A small pivot pin joins a plastic link to the foot of a walking toy. Each toy needs two, so 400,000 a year.

Start from the outer side face of the foot's hollow lug. The lug is 17.2 mm wide in all, with 1.8 mm walls and a 2.98 mm hole through both. Between the walls sits the link's hub, 12.8 mm long, with a bore that is 3.08 mm at its middle and widens to 3.2 mm at both ends. It rocks 6.9° each way about 70 times a minute. There's 3 mm free outside the lug on either side, but the top of the foot lies there too, 2.1 mm under the hole's centre.

If a child leans on the toe, the link pulls on the pin with up to 200 N. The pin goes in from the outer side, must not creep out in use, and must stay fixed in the lug while the link turns on it. Use is indoors, with some grease.

At 400,000 a year a headed steel pin costs little, and one blow from wire forms it without waste. I use C10C, zinc plated.

The shank is 3 mm thick, which gives the link 0.08 mm of play, and 17.2 mm long, so it ends flush with the far side of the lug and bears in both walls. The link's bore is narrowest at its middle, so the 200 N bears there, and the bending moment is up to 100 × 7.7 = 770 N mm. Over 2.65 mm³ that is 290 MPa. Soft C10C would bend for good, so the wire must be cold drawn, with a yield point of at least 350 MPa.

A head 4 mm across and 1 mm high stops the pin at the right depth, and clears the top of the foot by 0.1 mm. A knurl just under it bites into the outer wall, so the pin neither turns nor creeps out. The knurl is 1.5 mm long, so it stays out of the link's bore. A smooth shank would have only 0.02 mm of press to hold it and could work loose. So the knurl has 12 straight ridges that stand 0.15 mm proud of the shank. They measure 3.3 mm across, and bite 0.16 mm into the wall of the 2.98 mm hole. The last 0.5 mm of the tip narrows to 2.2 mm, to find the link and the second hole.

The part in build123d (millimetres):

```python
"""Link pin, knurled under its head."""

import math
from build123d import *

SHAFT_D = 3
LUG_W = 17.2
KNURL_L, KNURL_H, KNURL_RIDGES = 1.5, 0.15, 12  # bites into the lug's outer wall, and ends short of the link


def turned(*runs, at=Plane.XY, seam=0):
    """A body turned about Z. Each run is a corner (radius, z), or a list of them that one curve passes through."""
    plane = Plane(at.origin, x_dir=at.x_dir, z_dir=-at.y_dir)
    runs = [run if isinstance(run, list) else [run] for run in runs]
    with BuildPart() as part:
        with BuildSketch(plane):
            with BuildLine():
                for run, following in zip(runs, runs[1:] + runs[:1]):
                    if len(run) == 3:
                        ThreePointArc(*run)
                    elif len(run) > 3:
                        Spline(*run)
                    if math.dist(run[-1], following[0]) > 1e-6:
                        Line(run[-1], following[0])
            make_face()
        revolve(axis=Axis(at.origin, at.z_dir))
    return part.part.solid().rotate(Axis(at.origin, at.z_dir), seam)


LINK_PIN = [(0, -LUG_W), (SHAFT_D / 2 - 0.4, -LUG_W), (SHAFT_D / 2, 0.5 - LUG_W), (SHAFT_D / 2, 0), (2, 0), (2, 0.7), (1.7, 1), (0, 1)]

with BuildPart() as part:
    add(turned(*LINK_PIN, seam=180 / KNURL_RIDGES))
    with BuildSketch(Plane.XY.offset(-KNURL_L)):
        root, half = SHAFT_D / 2 - 0.1, KNURL_H + 0.1  # each ridge is rooted in the shank, with flanks at 90 degrees
        with PolarLocations(0, KNURL_RIDGES):
            Polygon((root, -half), (SHAFT_D / 2 + KNURL_H, 0), (root, half), align=None)
    extrude(amount=KNURL_L + 0.2)  # runs on into the head

result = part.part
```
